- Carries the user's tooling on a ball screw carriage in front of a welding head.
- Datum: centre of the carriage block's top face, which is 100 mm along the travel and 46 mm across. It has four M8 threads, 14 mm deep, at ±30 mm along and ±14 mm across.
- Tooling screws on from above with four M8 at ±14 mm along and ±42 mm across.
- A 2 mm steel sensor vane, 11.5 mm high at its screws, stands upright with its back 55 mm to the near side. Two M4 hold it at ±26 mm along, 6 mm above the datum. It reaches 114 mm from the datum toward the head, and its last 36 mm hang 38 mm below the datum as a tab. It must be shielded from above.
- Thrust: 400 N along the travel at 100 mm/s.
- Weld spatter; handled often.
- Quantity: 10 a year.

Tooling threads 42 mm out and a shielded vane at 55 mm set the width: 126 mm, with 120 mm along the travel. 6061 keeps the moving mass low and does not rust.

The thickness is 18 mm. It gives the M8 tooling threads more than two diameters of length. It also allows 9 mm counterbores for the carriage screws, whose 8 mm heads stay below the tooling face. With 9 mm left under the heads, 20 mm screws reach 11 mm into the block.

A rebate 12 mm high along the near edge brings the vane's seat to 55 mm. The 6 mm lip above it projects 8 mm, which covers the vane and its 4 mm screw heads. If it ended with the plate, 60 mm from the datum, the vane's last 54 mm would lie bare, with the tab. So the lip runs on toward the head as a tongue 60 mm long, 20 mm wide and 6 mm thick, flush with the tooling face and the near edge, and ends 6 mm past the vane. The blank is thus 180 mm long, and the tongue's inner corner has the cutter's 6 mm radius. Only the screws of the carriage, the tooling and the vane have holes: the carriage block ends 23 mm from the middle, so nothing below would take others, and spatter would fall through.

The plate is milled in two set-ups, the edge holes are drilled in a jig, and tumbling breaks the edges.

The part in OpenSCAD (millimetres):

```openscad
// Fixture plate.

$fn = 96;
eps = 0.01;

M4_PITCH = 0.7;  // ISO coarse thread
M8_CLEAR = 9;  // clearance hole
M8_CBORE = 14;  // counterbore for ISO 4762 heads

MODULE_W = 86;
NUT_HOLES = [for (x = [-30, 30], y = [-14, 14]) [x, y]];
FIXTURE = [120, 126, 18];
FIXTURE_SINK = 9;
TONGUE = [60, 20];  // the lip runs on over the vane's end: length, width
TONGUE_R = 6;  // inner corner
FIXTURE_TAPS = [for (x = [-14, 14], y = [-42, 42]) [x, y]];  // M8, for tooling
LIMIT_OUT = 10;
LIMIT_GAP = 2;
VANE_H = 12;
VANE_SCREWS = [-26, 26];
VANE_Y = -MODULE_W / 2 - LIMIT_OUT - LIMIT_GAP;
M4_DEEP = 10;

// A round hole that goes down from the origin.
module sink(d, deep) {
    translate([0, 0, -deep])
        cylinder(d = d, h = deep + eps);
}

module counterbored(clear, cbore, deep, through) {
    sink(clear, through);
    sink(cbore, deep);
}

// A blind thread, drilled three pitches deeper.
module tapped(m, deep, pitch) {
    sink(m, deep);
    sink(m - pitch, deep + 3 * pitch);
}

// The plate and its tongue from above, with the inner corner rounded.
module outline() {
    offset(r = -TONGUE_R) offset(delta = TONGUE_R) {
        square([FIXTURE.x, FIXTURE.y], center = true);
        translate([-FIXTURE.x / 2, -FIXTURE.y / 2])
            square([FIXTURE.x + TONGUE.x, TONGUE.y]);
    }
}

difference() {
    linear_extrude(FIXTURE.z) outline();

    // the space under the tongue
    translate([FIXTURE.x / 2, -FIXTURE.y / 2 - eps, -eps])
        cube([TONGUE.x + eps, FIXTURE.y + 2 * eps, VANE_H + eps]);

    for (p = NUT_HOLES)
        translate([p.x, p.y, FIXTURE.z])
            counterbored(M8_CLEAR, M8_CBORE, FIXTURE_SINK, FIXTURE.z + eps);

    for (p = FIXTURE_TAPS)
        translate([p.x, p.y, FIXTURE.z])
            sink(8, FIXTURE.z + eps);

    // the vane's seat
    translate([-FIXTURE.x, -FIXTURE.y, -eps])
        cube([2 * FIXTURE.x, FIXTURE.y + VANE_Y, VANE_H + eps]);

    for (x = VANE_SCREWS)
        translate([x, VANE_Y, VANE_H / 2])
            rotate([90, 0, 0])
                tapped(4, M4_DEEP, M4_PITCH);
}
```
